This shaft carries a sprayer's fan impeller, overhung, and the pinion that drives it. Distances count rearward from the gearbox's split.

- Rear bearing, 35 mm bore: 44 to 61 mm. Front bearing, 30 mm bore: −61 to −42 mm, with a 2.5 mm support ring behind it.
- Lip seal on 35 mm: 67 to 74 mm.
- Pinion: 32 mm bore, 44 mm long, 63 mm pitch diameter, with its teeth centred at 8 mm in mesh. It slides 32 mm on a 10 × 8 × 70 mm key centred on the split, goes on from the front, and reaches back to 37 mm in mesh.
- Impeller hub: 30 mm bore, 88 to 143 mm, with an 8 × 7 × 45 mm key at its middle and an M10 end screw.
- 77 N m at 2,800 rpm; 7 kg impeller, centred 146 mm back, at three times gravity; 60 N m gyroscopic moment.
- 25 a year.

Assembly from both ends sets the steps. Forward of a 46 mm collar come the pinion's 32 mm seat and the 30 mm front bearing seat, so the pinion slips over the latter. Behind the collar come 35 mm for rear bearing and seal, then 30 mm for the hub. The collar, from 37.5 to 44 mm, locates the rear bearing and stands just clear of the pinion in mesh.

The lip seal goes on from the rear, over the step at 88 mm. It wants a slope of 15 to 25° from about 32 mm up to 35 mm, and the 0.5 mm chamfer there would damage its lip. Such a slope would take most of the hub's shoulder, so the seal is fitted over a mounting sleeve with a rounded nose, 36 mm outside. It sits on the 30 mm seat, and its end, bored to 35.1 mm, laps 3 mm over the 35 mm, so that the lip never meets the chamfer.

At the hub's shoulder the overhang gives about 72 N m, or 27 MPa in 30 mm. The shaft is bent hardest under the pinion. There the tooth force, 77 / 0.0315 / cos 20° = 2.6 kN between bearings 104 mm apart, gives 66 N m, and the overhang adds up to 45 N m. In 32 mm less the key seat that is about 42 MPa, which this steel bears easily even when doubled for the seat's notch. In mesh, 37 mm of the feather key's straight flank works: 77 / 0.016 = 4.8 kN over 37 × 3 mm is 43 MPa.

The sliding pinion and the lip seal both want a hard surface, hence case-hardened 16MnCr5. It is turned with stock, the key seats are milled, and the seats are ground after hardening. No wheel can grind a sharp inner corner, and any radius left on the 30 mm seat at −39.5 mm would hold the support ring off its shoulder, which has only 0.5 mm of flat. That corner therefore has a relief in the 30 mm seat, 2 mm wide and 0.3 mm deep, which lies wholly under the ring and leaves the bearing its full seat. The corners at the collar and at the hub's shoulder have a 0.4 mm radius, which the chamfers of pinion, bearing and hub clear. The end with its 22 mm deep M10 thread stays soft. The shaft ends at 142 mm, 1 mm inside the hub, so the end screw clamps the hub.

The part in CadQuery (millimetres):

```python
"""Pinion shaft."""

import cadquery as cq

FAN_Y = 150
CASE_DEPTH = 100
BLOWER_T = 12
PLATE_Y = FAN_Y + CASE_DEPTH
HUB_L = 55
HUB_BORE = 30
HUB_Z = -98
END_TAP = 22
PINION_W = 30
GEAR_HALF = 74
BEARING = (35, 72, 17)
BEARING_Z = 44
BEARING_FIT = 0.012
SMALL_BEARING, SUPPORT_RING = (30, 72, 19), (30.1, 42, 2.5)  # 6306 and DIN 988, where the pinion goes onto its shaft
SHOULDER_D = 46
PRESS = 0.03
SLIP = 0.03
STUB_KEY = (10, 8, 70)
HUB_KEY = (8, 7, 45)
KEY_SEAT = {8: 5, 7: 4}  # depth in the shaft, by the key's height
SPLIT_Y = PLATE_Y + BLOWER_T + GEAR_HALF
MESH_Z = 8
SLIDE_D = 32
PINION_COLLAR = (54, 14)
CORNER_R, RELIEF = 0.4, (2, 0.3)  # inner corners of the ground seats; the relief under the support ring: width and depth


def turned(profile):
    """The solid of a closed profile of (radius, z) about Z."""
    return cq.Workplane("XZ").polyline(profile).close().revolve(360, (0, 0, 0), (0, 1, 0))


def tapped(z, diameter, pitch, thread, depth):
    """A blind tapped hole: the thread at its major diameter, and the core hole beyond it."""
    r, core = diameter / 2, (diameter - pitch) / 2
    return turned([(0, z), (r, z), (r, z - thread), (core, z - thread), (core, z - depth), (0, z - depth - 0.6 * core)])


def key_seat(diameter, key, z):
    """The cutter of a P9 key seat toward +X, centred on z."""
    seat = cq.Plane(origin=(diameter / 2 - KEY_SEAT[key[1]], 0, z), xDir=(0, 0, 1), normal=(1, 0, 0))
    return cq.Workplane(seat).slot2D(key[2], key[0] - PRESS).extrude(diameter)


def stepped(steps, start, edge=0.5):
    """The (radius, z) outline of a turned piece from start through steps of (diameter, end), its outer corners chamfered."""
    points, radii, ends = [], [0, *(d / 2 for d, _ in steps), 0], [start, *(z for _, z in steps)]
    for before, after, z in zip(radii, radii[1:], ends):
        points += [(before, z), (after - edge, z), (after, z + edge)] if after > before else [(before, z - edge), (before - edge, z), (after, z)]
    return points


def relieved(outline, corner):
    """The outline with a relief in the seat that ends at that inner corner."""
    (r, z), (wide, deep), k = corner, RELIEF, outline.index(corner)
    return [*outline[:k], (r, z - wide), (r - deep, z - wide + deep), (r - deep, z), *outline[k + 1 :]]


JOURNAL, SHAFT_END = BEARING[0] + BEARING_FIT, BEARING_Z + BEARING[2]
HUB_SEAT = SPLIT_Y - FAN_Y + HUB_Z  # the lip seal passes this step on a mounting sleeve
PINION_END = HUB_SEAT + HUB_L - 1
SLIDE_Z = (SMALL_BEARING[2] + SUPPORT_RING[2] - SHAFT_END, MESH_Z + PINION_W / 2 + PINION_COLLAR[1] + 0.5)
PINION_STEPS = [(SMALL_BEARING[0] + BEARING_FIT, SLIDE_Z[0]), (SLIDE_D - SLIP, SLIDE_Z[1]), (SHOULDER_D, BEARING_Z), (JOURNAL, HUB_SEAT), (HUB_BORE - SLIP, PINION_END)]
HUB_KEY_Z = HUB_SEAT + HUB_L / 2

shaft = turned(relieved(stepped(PINION_STEPS, -SHAFT_END), (PINION_STEPS[0][0] / 2, SLIDE_Z[0])))
# The inner corner is the smallest circle at each shoulder; the relief's own radius stays below the seat
for z, r in ((SLIDE_Z[0], RELIEF[1]), (SLIDE_Z[1], CORNER_R), (BEARING_Z, CORNER_R), (HUB_SEAT, CORNER_R)):
    shoulder = shaft.edges("%CIRCLE").filter(lambda e: abs(e.Center().z - z) < 0.01)
    shaft = shoulder.sort(lambda e: e.radius())[0].fillet(r)

result = (
    shaft
    .cut(key_seat(SLIDE_D, STUB_KEY, 0))
    .cut(key_seat(HUB_BORE, HUB_KEY, HUB_KEY_Z))
    .cut(tapped(PINION_END, 10, 1.5, END_TAP, END_TAP + 5))
)
```
